- Stiffens one upright of a frame that pushes a column of trays out of a rack.
- Datum: the upright's lower end.
- Upright: 30 mm square tube with 2 mm walls, 1,420 mm tall, welded along this part's front.
- Two cross ties are welded to its back, at heights of 385 to 435 mm and 895 to 945 mm.
- Worst load: a tray jams and pushes back with 375 N, at a height of 76 mm for the lowest tray and 1,410 mm for the top one.
- The frame travels 800 mm between rack runners, whose sides are 83 mm from the upright's centre line. A conveyor lies 18 mm below the datum.
- Food area; ends closed.
- Yearly need: 40.

A jam at the foot bends the frame about the lower tie: 375 N x 309 mm = 116 N·m. A jam at the top bends it harder, about the upper tie: 375 N x 465 mm = 174 N·m. I want depth in the direction of the push and little width between the runners, so I choose a 50 x 30 x 2 mm tube with its 50 mm side fore and aft. Alone it sees 46 MPa, and it is about 3.5 times as stiff as the upright that it backs.

It is 304, sawn to 955 mm. That runs from the upright's foot to 10 mm past the upper tie, which leaves room for the weld there. Above it the upright stands alone and takes 375 N x 455 mm = 171 N·m, which is 94 MPa; 304 yields at about 210 MPa.

Caps will close both ends, so a 4 mm vent goes through the rear wall at mid-height. It lies between the two ties, where neither covers it. Left open, it would let washing water into the tube, and what runs below it could not drain. So I have the vent TIG welded shut and ground smooth once all other welds are done and the tube is cold. The model below is the tube as it goes to the welder, with the vent drilled.

CAD program (build123d, mm):

```python
"""Back tube. The origin is its middle, 477.5 mm above the upright's lower end; +X is the front."""

import math
from collections import namedtuple
from build123d import *

X, Y, Z = (1, 0, 0), (0, 1, 0), (0, 0, 1)
CUT = Mode.SUBTRACT
COARSE = {4: 0.7, 5: 0.8, 6: 1, 8: 1.25, 10: 1.5, 12: 1.75, 16: 2, 24: 3}
Bore = namedtuple("Bore", "at along d depth thread pitch", defaults=(0, None))
Bar = namedtuple("Bar", "axis length w h wall holes", defaults=(0, 0, ()))


def side_vent(width, wall=2):
    return (Bore((-width / 2, 0, 0), X, 4, wall),)


TUBE = 50
SLIM = 30
WALL = 2
BACK_TUBE = Bar("Z", 955, TUBE, SLIM, WALL, side_vent(TUBE))  # the vent is welded shut last, when the tube is cold
ACROSS = {"X": Plane.YZ, "Y": Plane.ZX, "Z": Plane.XY}


def at(origin, z=Z, x=None):
    """The place whose z and x point along the given directions."""
    return Plane(origin, x_dir=x or (Y if z[0] else X), z_dir=z).location


def rod(start, along, d, length, mode=Mode.ADD):
    with Locations(at(start, along)):
        Cylinder(d / 2, length, align=(Align.CENTER, Align.CENTER, Align.MIN), mode=mode)


def core(hole):
    """The drill for a hole."""
    return round(hole.d - (hole.pitch or COARSE[hole.d]) + 0.001, 1) if hole.thread else hole.d


def drill(holes):
    for hole in holes:
        rod(hole.at, hole.along, hole.d, hole.thread or hole.depth, CUT)
        if 0 < hole.thread < hole.depth:
            r = core(hole) / 2
            rod(hole.at, hole.along, 2 * r, hole.depth, CUT)
            with Locations(at(hole.at, hole.along) * Pos(0, 0, hole.depth)):
                Cone(r, 0, r / math.tan(math.radians(59)), align=(Align.CENTER, Align.CENTER, Align.MIN), mode=CUT)


bar = BACK_TUBE

with BuildPart() as part:
    with BuildSketch(ACROSS[bar.axis]):
        if not bar.h:
            Circle(bar.w / 2)
        elif bar.wall:
            RectangleRounded(bar.w, bar.h, 2 * bar.wall)
            RectangleRounded(bar.w - 2 * bar.wall, bar.h - 2 * bar.wall, bar.wall, mode=CUT)
        else:
            Rectangle(bar.w, bar.h)
    extrude(amount=bar.length / 2, both=True)
    drill(bar.holes)

result = part.part
```
